Between a robot's inner arm and the reducer of its elbow sits a ring that passes on 127 N m of torque, about 210 N m of tilting moment and, in a crash, some 25 kN sideways. Taking the arm's flat seat (Ø139) as datum, the arm has a Ø50 hole through its 11 mm roof, holes for eight M6 on Ø104, the first 22.5° off its line, and a 6 mm dowel hole on that line; the reducer's output face, a flat ring of Ø85 outside and Ø63 inside with sixteen M4 threads on Ø77, lies 15 mm above. In its centre, level with it, ends a Ø26 hub that turns with the motor, and a Ø22 washer with a screw head stands 6 mm out of that. The reducer's grease must stay in, and must be filled, and that screw reached, from below through the arm; 400 are needed a year.

All the main faces are round and concentric, so I turn the ring from a sawn slug of 6061-T6 and drill it on the mill.

It is Ø138 and 17 mm high. A 2 mm deep recess of Ø85 centres the reducer at the 15 mm level, and below, a Ø49.85 spigot 4 mm long enters the arm's hole and backs up the screws' friction in a crash.

The sixteen M4 heads are sunk 6 mm into the underside, so the arm's roof can lie flat against it. The M6 threads run through the full height, outside them. An O-ring groove round a 65 mm ring lies inside the M4 circle, which keeps grease out of the screw holes.

In the centre, an M16 × 1.5 thread takes the filler plug, and the screw is reached through it. Above it, a Ø30 recess 4 mm deep keeps the ring off the turning hub's end and gives the washer room.

CAD program (CadQuery, mm):

```python
"""Elbow ring."""

import cadquery as cq

CLEAR = {3: 3.4, 4: 4.5, 5: 5.5, 6: 6.6, 8: 9}  # ISO 273 medium

MILLED_FIT = 0.15
LEAD_IN = 0.5
TIGHT = -0.03
GROOVE_W, GROOVE_DEPTH, CORD = 2.7, 1.5, 2  # face grooves for O-rings

# J2 gear: hat type, size 25
J2_OUTPUT, J2_SCREW, J2_OUTPUT_PCD = 85, 4, 77
J2_FACE_SEAL = 65  # bore of the O-ring
OUTPUT_SCREWS = 16
OUTPUT_RECESS = 2
WASHER_T = 3
OLDHAM_HUB = 26
FILLER_D = 16
RING_D, RING_H, RING_SPIGOT_D, RING_SPIGOT_H, RING_PCD = 138, 17, 50, 4, 104
RING_RECESS_D, RING_RECESS = OLDHAM_HUB + 4, WASHER_T + 1  # room for the end of the wave generator's hub and its washer
RING_SINK = 6


def groove_diameters(o_ring):
    return o_ring + CORD - GROOVE_W, o_ring + CORD + GROOVE_W


def circle_of(count, pcd, d, depth, start=0):
    """Equal holes on a pitch circle, from the underside of the ring up into the metal."""
    return cq.Workplane("XY").polarArray(pcd / 2, start, 360, count).circle(d / 2).extrude(depth)


# The ring with its recess for the reducer's output, and the spigot below
spigot = (
    cq.Workplane("XY")
    .circle((RING_SPIGOT_D - MILLED_FIT) / 2)
    .extrude(-RING_SPIGOT_H)
    .faces("<Z").edges().chamfer(LEAD_IN)
)
ring = (
    cq.Workplane("XY")
    .circle(RING_D / 2)
    .extrude(RING_H)
    .faces(">Z").workplane()
    .hole(J2_OUTPUT, OUTPUT_RECESS)
    .faces("<Z or >Z").edges().chamfer(LEAD_IN)
    .union(spigot)
)

# Seal groove and hub recess in the floor of the output recess
floor = cq.Workplane("XY", origin=(0, 0, RING_H - OUTPUT_RECESS))
inner, outer = groove_diameters(J2_FACE_SEAL)
ring = (
    ring
    .cut(floor.circle(outer / 2).circle(inner / 2).extrude(-GROOVE_DEPTH))
    .cut(floor.circle(RING_RECESS_D / 2).extrude(-RING_RECESS))
)

# Output screws and their heads
ring = (
    ring
    .cut(circle_of(OUTPUT_SCREWS, J2_OUTPUT_PCD, CLEAR[J2_SCREW], RING_H - OUTPUT_RECESS))
    .cut(circle_of(OUTPUT_SCREWS, J2_OUTPUT_PCD, 8, RING_SINK))
)

# Arm screws
ring = ring.cut(circle_of(8, RING_PCD, 6, RING_H, 22.5))

# Dowel: a blind reamed hole has 2 of its drill below it
dowel = cq.Workplane("XY").center(RING_PCD / 2, 0)
dowel_d = 6 + TIGHT
ring = (
    ring
    .cut(dowel.circle(dowel_d / 2).extrude(8))
    .cut(dowel.circle((dowel_d - 0.2) / 2).extrude(8 + 2))
)

# Filler
ring = ring.cut(
    cq.Workplane("XY", origin=(0, 0, -RING_SPIGOT_H))
    .circle(FILLER_D / 2)
    .extrude(RING_SPIGOT_H + RING_H - OUTPUT_RECESS)
)

result = ring
```
